Cross member for an equipment shelf on a moving carriage.

It fits between two parallel bearers whose centrelines are 670 mm apart. Each bearer is a tube 50 mm wide and 70 mm high, with its long edges rounded to 8 mm. Both ends are welded all round to the bearers' inner sides. An 8 mm shelf plate lies on bearers and cross members alike and is welded down, so their tops must be level. Nothing may hang below the bearers.

The member keeps the bearers parallel and holds up one end of the plate, with about 300 N at mid-span. The frame is painted after welding and works in a dusty hall. Two go into each machine, 50 a year in all.

With 300 N in the middle of 620 mm the bending is 47 N m, so almost any section would do. The level top decides it. A hollow section of 50 × 70 × 4 mm in mild steel is as high as the bearers, so the plate lies flat on all four members and nothing hangs below. Stress stays under 3 MPa in the plain tube. The vent hole sits at mid-span in the wall under tension and roughly triples it at its edge, to 9 MPa, where mild steel bears 235.

The length is 670 − 50 = 620 mm, sawn square at both ends. The bearers' sides are flat over only 70 − 2 × 8 = 54 mm, so at the upper and lower walls a gap opens from 1 mm inside to 8 mm outside. The weld fills it, and on top it is ground flush before the plate goes on.

Welding all round seals the tube. The trapped air would then expand and blow through the last of the weld. A 6 mm hole in the middle of the lower wall lets it out. On the underside it doesn't collect dust or water.

CAD program (OpenSCAD, mm):

```openscad
// Shelf tie.

$fn = 96;

SHELF_Y = 335;
SHELF_W = 50;
SHELF_H = 70;
SHELF_T = 4;
VENT_D = 6;
eps = 0.1;

module rounded_rectangle(length, width, radius) {
    offset(r = radius)
        square([length - 2 * radius, width - 2 * radius], center = true);
}

// A cold-formed tube along x, about the origin.
module hollow_section(width, height, wall, length) {
    rotate([90, 0, 90])
        linear_extrude(height = length, center = true)
            difference() {
                rounded_rectangle(width, height, 2 * wall);
                rounded_rectangle(width - 2 * wall, height - 2 * wall, wall);
            }
}

module shelf_tie() {
    difference() {
        hollow_section(SHELF_W, SHELF_H, SHELF_T, 2 * SHELF_Y - SHELF_W);
        // vent
        translate([0, 0, -SHELF_H / 2 - eps])
            cylinder(d = VENT_D, h = SHELF_T + 2 * eps);
    }
}

shelf_tie();
```
